Please design the lower of two parallel links that guide an end leg of a stair-climbing robot. It swings 29° each way from level, and the robot has one at each end, so we need twenty a year.

- Inner pivot: a fixed axle of 10 mm, with 16.7 mm between its two circlips.
- Outer pivot: a fixed 6 mm pin, 123 mm away and parallel. It crosses a square leg tube that is 17 mm wide inside. The link enters through an opening in the tube's inner wall, 13 mm above and below the pin.
- Five thin leads lie along the top of the link and are tied to it.

The worst load is about 230 N along the link, when the wheel is pushed against a riser. The pivots see dust and no regular greasing.

Dust and no greasing call for dry polymer bushes at both pivots. Each eye takes a flanged pair, one from each side, in bores of 12 mm and 8 mm.

The tube sets the thickness. At 14.5 mm, plus two 1 mm flanges, the link fills 16.5 of the 17 mm, so the leg can't rock sideways much. The same width fits between the circlips with 0.2 mm of play.

The shank is 8 mm high. At 29° it reaches about 10 mm from the pin's height where it leaves the tube, inside the 13 mm opening. Its section of 116 mm² carries 230 N at 2 MPa, and its straight top gives the leads a place to lie.

Round the bores the walls are 4 mm at the hub and 3 mm at the eye. It is milled from 6061 plate, with 6 mm fillets into the shank and 0.4 mm lead-ins for the bushes.

CAD program (FreeCAD, mm):

```python
"""End lower link."""

import math

import FreeCAD as App
import Part
from FreeCAD import Vector

Z = Vector(0, 0, 1)
END_SPAN = 123  # pin to pin: unequal to the side links, so that side and rear axles stand 260 apart, less than a tread, and meet their risers in turn
LEAD_IN = 0.4
AXLE_D = 10
TUBE = 20
TUBE_WALL = 1.5
PIN_D = 6
PIN_BUSH, AXLE_BUSH = (PIN_D, 8, 6, 12), (AXLE_D, 12, 7, 18)  # bore, outside, length, flange
BUSH_FLANGE = 1
TUBE_PLAY = 0.5
LINK_T = TUBE - 2 * TUBE_WALL - 2 * BUSH_FLANGE - TUBE_PLAY
HUB_R, EYE_R, SHANK, LINK_FILLET = 10, 7, 8, 6


def neck(x, r, way, side):
    """The fillet from a round end at x to the shank: its points on the round, midway and on the shank."""
    y = SHANK / 2 + LINK_FILLET
    dx = math.sqrt((r + LINK_FILLET) ** 2 - y ** 2)
    end = Vector(x, 0, 0)
    centre = Vector(x + way * dx, side * y, 0)
    on_round = end + (centre - end) * (r / (r + LINK_FILLET))
    on_shank = Vector(centre.x, side * SHANK / 2, 0)
    middle = (on_round - centre) + (on_shank - centre)
    middle.normalize()
    return on_round, centre + middle * LINK_FILLET, on_shank


def link_outline(span):
    hub_top, hub_low = neck(0, HUB_R, 1, 1), neck(0, HUB_R, 1, -1)
    eye_top, eye_low = neck(span, EYE_R, -1, 1), neck(span, EYE_R, -1, -1)
    curves = [
        Part.Arc(hub_top[0], Vector(-HUB_R, 0, 0), hub_low[0]),
        Part.Arc(*hub_low),
        Part.LineSegment(hub_low[2], eye_low[2]),
        Part.Arc(*reversed(eye_low)),
        Part.Arc(eye_low[0], Vector(span + EYE_R, 0, 0), eye_top[0]),
        Part.Arc(*eye_top),
        Part.LineSegment(eye_top[2], hub_top[2]),
        Part.Arc(*reversed(hub_top)),
    ]
    return Part.Face(Part.Wire([c.toShape() for c in curves]))


def lever(outline, thickness, bores):
    """A milled lever, flat in x and y. bores: (x, d) along z."""
    part = outline.translated(Vector(0, 0, -thickness / 2)).extrude(Z * thickness)
    for x, d in bores:
        top, bottom = Vector(x, 0, thickness / 2), Vector(x, 0, -thickness / 2)
        part = part.cut(Part.makeCylinder(d / 2, thickness, bottom, Z))
        part = part.cut(Part.makeCone(d / 2 + LEAD_IN, d / 2, LEAD_IN, top, -Z))
        part = part.cut(Part.makeCone(d / 2 + LEAD_IN, d / 2, LEAD_IN, bottom, Z))
    return part


END_LOWER_LINK = dict(bores=[(0, AXLE_BUSH[1]), (END_SPAN, PIN_BUSH[1])])

result = lever(link_outline(END_SPAN), LINK_T, **END_LOWER_LINK)
Part.show(result)
```
